In each drive of a robot hand, this screw turns a gearmotor's rotation into the travel of a bronze nut. Two thrust ball bearings, 5 mm bore and 10 mm outside, locate it lengthwise: the rear one fills z −4 to 0, the front one z 1 to 5, and their shaft washers face each other. The gearmotor's 3 mm shaft comes from behind and ends at z 0.5 in a 0.3 mm chamfer, with a flat 1 mm from its axis from z −4.5 on. A removable retaining compound fills the shaft's play in the screw. The nut has a Tr4 × 1 thread 10.5 mm long; its near end travels from z 5 to 14.2, and at least seven turns must stay engaged. Nothing may reach past z 23. The motor gives up to 153 N mm, the nut pushes with up to 400 N either way, and the load must stay put without current at a thread friction of 0.12. Volume: 720 a year.

Everything on this piece must run true to one axis, so it is turned from stainless steel 303, which cuts freely and needs no plating indoors.

A collar 8 mm in diameter and 1 mm thick fills the space between the two bearings and passes thrust to either. At 400 N its faces see 400/30.6 = 13 MPa. The journals are 4.99 mm, so the bearings slide on.

The thread ends at z 22, with its last half millimetre chamfered. That leaves 21.5 − 14.2 = 7.3 turns in the nut at full travel. Its slope, 1/(π × 3.5) = 0.091, lies below the flank friction of 0.124, so it locks.

The motor drives through a D-shaped socket 4.5 mm deep, milled into the rear journal. Small round reliefs beside the flat let the shaft's whole flat bear, through the retaining compound that fills its 0.03 mm of play. Over 4.0 mm of contact the edge pressure is 3 × 153/(4.0 × 1.118²) = 92 MPa.

The part in FreeCAD (millimetres):

```python
"""Lead screw."""

import math
import FreeCAD as App
import Part
from FreeCAD import Vector

SHAFT = 3
SLIP = 0.01
RUN = 0.03
SHAFT_FLAT = 1
SOCKET_L = 4.5
RELIEF_X, RELIEF_R = 1.15, 0.55  # the socket's corners are relieved beside the flat, so that its whole width bears: 92 MPa at the current limit
JOURNAL_D = 5
SCREW_D, SCREW_TAIL, SCREW_TIP, COLLAR_D, COLLAR_T, JOURNAL_TOP = 4, -3.8, 22, 8, 1, 2.6


def turned(section):
    """A round piece from its half section (radius, z)."""
    points = [Vector(u, 0, v) for u, v in section]
    face = Part.Face(Part.makePolygon(points + points[:1]))
    return face.revolve(Vector(0, 0, 0), Vector(0, 0, 1), 360)


def arc(x, y, radius, start, end):
    """A counterclockwise arc at the socket's mouth, angles in radians."""
    circle = Part.Circle(Vector(x, y, SCREW_TAIL), Vector(0, 0, 1), radius)
    return Part.ArcOfCircle(circle, start, end).toShape()


def socket():
    """The D-shaped socket with its two corner reliefs."""
    bore, flat = (SHAFT + RUN) / 2, SHAFT_FLAT + RUN
    relief_y = flat - RELIEF_R
    corner = math.asin(flat / bore)
    half_flat = bore * math.cos(corner)

    # where a relief crosses the bore, as angles about each centre
    distance = math.hypot(RELIEF_X, relief_y)
    middle = math.atan2(relief_y, RELIEF_X)
    along = (bore**2 - RELIEF_R**2 + distance**2) / (2 * distance)
    a = math.acos(along / bore)
    b = math.acos((along - distance) / RELIEF_R)

    edges = [
        arc(RELIEF_X, relief_y, RELIEF_R, middle - b, middle + b),
        arc(0, 0, bore, middle + a, corner),
        Part.LineSegment(Vector(half_flat, flat, SCREW_TAIL), Vector(-half_flat, flat, SCREW_TAIL)).toShape(),
        arc(0, 0, bore, math.pi - corner, math.pi - middle - a),
        arc(-RELIEF_X, relief_y, RELIEF_R, math.pi - middle - b, math.pi - middle + b),
        arc(0, 0, bore, math.pi - middle + a, 2 * math.pi + middle - a),
    ]
    return Part.Face(Part.Wire(edges)).extrude(Vector(0, 0, SOCKET_L))


r, journal, collar = SCREW_D / 2, (JOURNAL_D - SLIP) / 2, COLLAR_D / 2
screw = turned([(0, SCREW_TAIL), (journal, SCREW_TAIL), (journal, 0), (collar, 0), (collar, COLLAR_T), (journal, COLLAR_T), (journal, JOURNAL_TOP - 0.3), (journal - 0.3, JOURNAL_TOP),
                (r, JOURNAL_TOP), (r, SCREW_TIP - 0.5), (r - 0.5, SCREW_TIP), (0, SCREW_TIP)])

result = screw.cut(socket())
Part.show(result)
```
